- Closes a small steam relief valve, backs its spring and lets the steam out.
- Seat: a pocket in the valve body, 5.6 mm across and 0.8 mm deep. Heights are from its floor.
- The body's lip is folded over the part from 0.8 to 1.5 mm up, and leaves a 4.6 mm opening.
- The spring presses on the underside with 1.8 N. It is 4 mm outside, of 0.4 mm wire.
- Steam arrives through a 7.1 mm² gap round the valve's ball, at up to about 4 bar and 150 °C.
- The ball should lift no further than the flow needs.
- Outside the lip, nothing limits the height.
- 200,000 needed yearly.

A 5.5 mm flange, 0.8 mm thick, fills the pocket with 0.05 mm of play all round, and the lip grips its edge. Pressure and spring push it out with about 11 N, which is little for that section.

The vent is 2.4 mm, an area of 4.5 mm². That is less than the gap round the ball, so the vent throttles the flow and limits the ball's lift. It is also narrower than the spring's 3.2 mm inside, so the last coil has a full seat.

A 4.4 mm nose passes the lip's opening and stands 3.2 mm above the pocket's floor, so the steam leaves clear of the fold. Its edge is rounded by 0.6 mm.

All of it is round, so it is turned and drilled from C260 brass bar, parted off and tumbled.

The part in CadQuery (millimetres):

```python
"""Valve cover."""

import cadquery as cq

VALVE_HEAD = 3.5
NOSE_D = 4.4
NOSE_TOP = 5.9
VENT_D = 2.4
COVER_D = 5.6
COVER_T = 0.8
COVER_PLAY = 0.05
NOSE_ROUND = 0.6
COVER_Z = VALVE_HEAD - COVER_T

flange, top = COVER_D / 2 - COVER_PLAY, NOSE_TOP - COVER_Z
cover = (
    cq.Workplane("XY")
    .circle(flange)
    .extrude(COVER_T)
    .faces(">Z")
    .workplane()
    .circle(NOSE_D / 2)
    .extrude(top - COVER_T)
    .faces(">Z")
    .edges()
    .fillet(NOSE_ROUND)
    .faces(">Z")
    .workplane()
    .hole(VENT_D)
)

result = cover
```
